This part joins a robot's last wrist joint to its force-sensing tool flange; heights are from the tool face. Above, the wrist's spigot, 65.92 mm across, ends at 44.6 mm and has six radial M3 threads at 49.7 mm, every 60° from 30°. A rubber band seats on 72.6 mm diameter from 46.6 mm up, and the wrist's 75 mm skin starts at 53.6 mm. Below, the flange's rim, 63.92 mm across, lies from 12 to 18 mm, with six M3 threads on a 56 mm circle, every 60° from 30°. Its 63 mm tool plate, up to 9 mm, must move freely. A 63 mm circuit board lies at 28 mm, with three holes on the same circle at 60°, 180° and 300°. An M8 x 0.5 socket enters at 0°, 23 mm up. The load is 28 N m; 3,000 a year.

Everything here is round and on one axis, so I turn a sleeve from 6061-T6 tube, drill it and anodise it. Inside is a ledge from 18 to 28 mm. The flange's rim bears on its underside and the board lies on top. Six cap screws sink 5 mm into the ledge, so their heads stay under the board, and three M3 threads between them hold it. The ledge is also thick enough to take the M8 socket.

Below the ledge the bore is 64 mm. It centres the rim within 0.08 mm but leaves the tool plate 0.5 mm all round, so the plate can deflect without touching. The sleeve stops at 6 mm and leaves the tool face clear.

At the top a collar with a 66 mm bore takes the spigot. Four of its radial holes are countersunk, so those screws centre the joint. Two have flats for button heads. The collar ends 0.5 mm short of the wrist's skin, which turns against it.

The part in CadQuery (millimetres):

```python
"""Sensor housing."""

import cadquery as cq

TOOL_DROP = 99.6
LEAD_IN = 0.5
CLEARANCE = {2.5: 2.9, 3: 3.4, 4: 4.5, 5: 5.5, 6: 6.6}
SUNK_HEIGHT = 1.65
SUNK_SEAT = 6
SUNK_BELOW = 0.1
SUNK_APEX = SUNK_BELOW + SUNK_HEIGHT + 1.5
FLAT_RING = 1.2
SPIGOT_R = 33
SPIGOT_DEPTH = 8.5
COLLAR = 6.5
SEAM_LEVEL = 3.1
SUNK_ANGLES, PLAIN_SEAT_R = (30, 150, 210, 330), 34.4
WRIST_R, WRIST_END, WRIST_BAND = 37.5, 46, 7
TOOL_STEP = 6
SENSOR_TOP = TOOL_DROP - WRIST_END - WRIST_BAND
SENSOR_R = 32
SENSOR_RING_R = 24
LEDGE = 18
LEDGE_TOP = 28
SENSOR_CIRCLE = 28
TOOL_SOCKET_HEIGHT = 23
SOCKET_THREAD = 8
SOCKET_SEAT = 11

collar = WRIST_R - FLAT_RING
collar_top = SENSOR_TOP + COLLAR
spigot_foot = collar_top - SPIGOT_DEPTH


def sensor_outside():
    return [(WRIST_R - 2, TOOL_STEP), (WRIST_R, TOOL_STEP + 2), (WRIST_R, SENSOR_TOP), (collar, SENSOR_TOP), (collar, collar_top)]


def sensor_bores():
    """From the wrist's side down to the ledge, and from the tool's side up to it"""
    return ([(SPIGOT_R + 0.3, collar_top), (SPIGOT_R, collar_top - 0.3), (SPIGOT_R, spigot_foot),
             (SENSOR_R, spigot_foot), (SENSOR_R, LEDGE_TOP), (SENSOR_RING_R, LEDGE_TOP), (SENSOR_RING_R, LEDGE)],
            [(SENSOR_R + LEAD_IN, TOOL_STEP), (SENSOR_R, TOOL_STEP + LEAD_IN), (SENSOR_R, LEDGE)])


upper, lower = sensor_bores()
sleeve = (
    cq.Workplane("XZ")
    .polyline(sensor_outside() + upper + lower[::-1])
    .close()
    .revolve(360, (0, 0), (0, 1))
)

# Screw holes in the collar of a screwed seam
seam = cq.Workplane("XZ", origin=(0, 0, SENSOR_TOP + SEAM_LEVEL))
hole_r = CLEARANCE[3] / 2
sunk_hole = (
    seam.polyline([
        (collar, 0),
        (collar, SUNK_SEAT / 2),
        (collar - SUNK_APEX + SUNK_SEAT / 2, SUNK_SEAT / 2),
        (collar - SUNK_APEX + hole_r, hole_r),
        (collar - 4, hole_r),
        (collar - 4, 0),
    ])
    .close()
    .revolve(360, (0, 0), (1, 0))
)
for angle in SUNK_ANGLES:
    sleeve = sleeve.cut(sunk_hole.rotate((0, 0, 0), (0, 0, 1), angle))
sleeve = sleeve.cut(seam.circle(hole_r).extrude(collar, both=True))

# flats for the plain heads
flats = (
    cq.Workplane("XY", origin=(0, 0, SENSOR_TOP))
    .pushPoints([(0, PLAIN_SEAT_R + 2), (0, -PLAIN_SEAT_R - 2)])
    .rect(WRIST_R, 4)
    .extrude(COLLAR)
)
sleeve = sleeve.cut(flats)

ledge = cq.Workplane("XY", origin=(0, 0, LEDGE_TOP))
sleeve = (
    sleeve.copyWorkplane(ledge)
    .polarArray(SENSOR_CIRCLE, 30, 360, 6)
    .cboreHole(CLEARANCE[3], 6, 5, depth=LEDGE_TOP - LEDGE)
    .copyWorkplane(ledge)
    .polarArray(SENSOR_CIRCLE, 60, 360, 3)
    .hole(3, LEDGE_TOP - LEDGE)
    .copyWorkplane(cq.Workplane("YZ", origin=(WRIST_R, 0, TOOL_SOCKET_HEIGHT)))
    .pushPoints([(0, 0)])
    .cboreHole(SOCKET_THREAD, SOCKET_SEAT, 0.5, depth=WRIST_R - SENSOR_RING_R + 1)
)

result = sleeve
```
